- Fixes a servo by its tail to the neighbouring link of a small robot arm, with the output axis across the arm.
- Datum: centre of the face towards that link, z along the arm, y parallel to the output axis, mm.
- Neighbouring link: flat web, 2 thick and 24 wide in y, with an 8.2 centre hole and eight 2.2 holes, 45° apart, on a 16 circle. Screws can be reached only from its side.
- Servo: output axis at z 45, tail end at z 9.75, sides 28.5 apart in x, depth 34 in y. Each side has M2.5 threads, 3 deep, at y ±6, z 17 and 41.
- A fork swings ±90° about the output axis: above z 33, stay within x ±22, screw heads included.
- Loads: 4.1 N·m about the output axis at stall; 3.7 N·m from knocks at the arm's end.
- The axis must sit true to the face. Dry rooms; ten a year.

The servo offers threads on two opposite sides, so a channel of 2 mm 5052-H32 wraps its tail. It is lasered and bent, and 28.8 mm inside: the servo slides in and the screws draw the legs onto it.

Bends scatter by tenths, which would tilt the axis. A 16 mm wide tab, bent up from the web's edge to 9.75 mm, gives the servo's tail a seat. The leg holes are drilled from that seat after bending.

Stall torque has to pass by friction, or the joint creeps in its clearance holes. With 530 N in each screw and a friction of 0.15, eight screws hold 8 × 530 × 0.15 × 14.25 mm = 9 N·m. Four would hold 4.5, too close to 4.1, so the legs rise to 44.5 mm and take both rows.

Since screws come from the other link's side, the web has four M2 threads at 45°. Two 2 mm holes at 90° and 270° hold slotted spring pins. These are 2.3 mm across when free, so they also spread in the other link's 2.2 mm holes and keep the links in line; solid 2 mm pins would let them turn by 0.7° each way.

The model, in build123d:

```python
"""End bracket."""

import math
from build123d import *

SERVO_W = 28.5
SERVO_L = 46.5
SERVO_NOSE = 11.25
SERVO_TAIL = SERVO_L - SERVO_NOSE
SIDE_ROWS = (4, 28)
HOLE_PAIR = 12
HORN_PCD = 16
M2 = 2
M2_5_CLEAR = 2.7
PILOT_D = 8.2
SHEET, BEND_R, BRACKET_W = 2, 2, 24
FORK_PLAY = 0.3
END_REACH, END_LAP, END_CORNER = 45, 3.5, 3
END_ROWS = [END_REACH - row for row in SIDE_ROWS]
END_HEIGHT = END_ROWS[0] + END_LAP
TAB_W, TAB_FLAT = 16, 0.5
END_SEAT = END_REACH - SERVO_TAIL
SCREW_ANGLES = (45, 135, 225, 315)
DOWEL_ANGLES = (90, 270)
DOWEL_D = 2


def on_horn(angles):
    """Places on the neighbouring link's hole circle."""
    return [(HORN_PCD / 2 * math.cos(math.radians(a)), HORN_PCD / 2 * math.sin(math.radians(a))) for a in angles]


def channel(inside, height):
    """A bracket's section, across its bends."""
    with BuildSketch(Plane.XZ, mode=Mode.PRIVATE) as section:
        Rectangle(inside + 2 * SHEET, height, align=(Align.CENTER, Align.MIN))
        fillet(section.vertices().group_by(Axis.Y)[0], BEND_R + SHEET)
        with Locations((0, SHEET)):
            RectangleRounded(inside, 2 * height, BEND_R, align=(Align.CENTER, Align.MIN), mode=Mode.SUBTRACT)
    return section.sketch


def seat_tab(height):
    """The section of a tab that is bent up from the web's -y edge."""
    with BuildSketch(Plane.YZ, mode=Mode.PRIVATE) as section:
        with Locations((-BRACKET_W / 2, 0)):
            Rectangle(TAB_FLAT + BEND_R + SHEET, height, align=(Align.MAX, Align.MIN))
        fillet(section.vertices().group_by(Axis.Y)[0].sort_by(Axis.X)[0], BEND_R + SHEET)
        with Locations((-BRACKET_W / 2 - TAB_FLAT - BEND_R, SHEET)):
            RectangleRounded(BRACKET_W, 2 * height, BEND_R, align=(Align.MIN, Align.MIN), mode=Mode.SUBTRACT)
    return section.sketch


with BuildPart() as bracket:
    extrude(channel(SERVO_W + FORK_PLAY, END_HEIGHT), amount=BRACKET_W / 2, both=True)
    fillet(bracket.edges().filter_by(Axis.X).group_by(Axis.Z)[-1], END_CORNER)
    with Locations(Plane.YZ), Locations(*[(0, z) for z in END_ROWS]), GridLocations(HOLE_PAIR, 0, 2, 1):
        Hole(M2_5_CLEAR / 2)
    extrude(seat_tab(END_SEAT), amount=TAB_W / 2, both=True)
    Hole(PILOT_D / 2)
    with Locations(*on_horn(SCREW_ANGLES)):
        Hole(M2 / 2)
    with Locations(*on_horn(DOWEL_ANGLES)):
        Hole(DOWEL_D / 2)

result = bracket.part
```
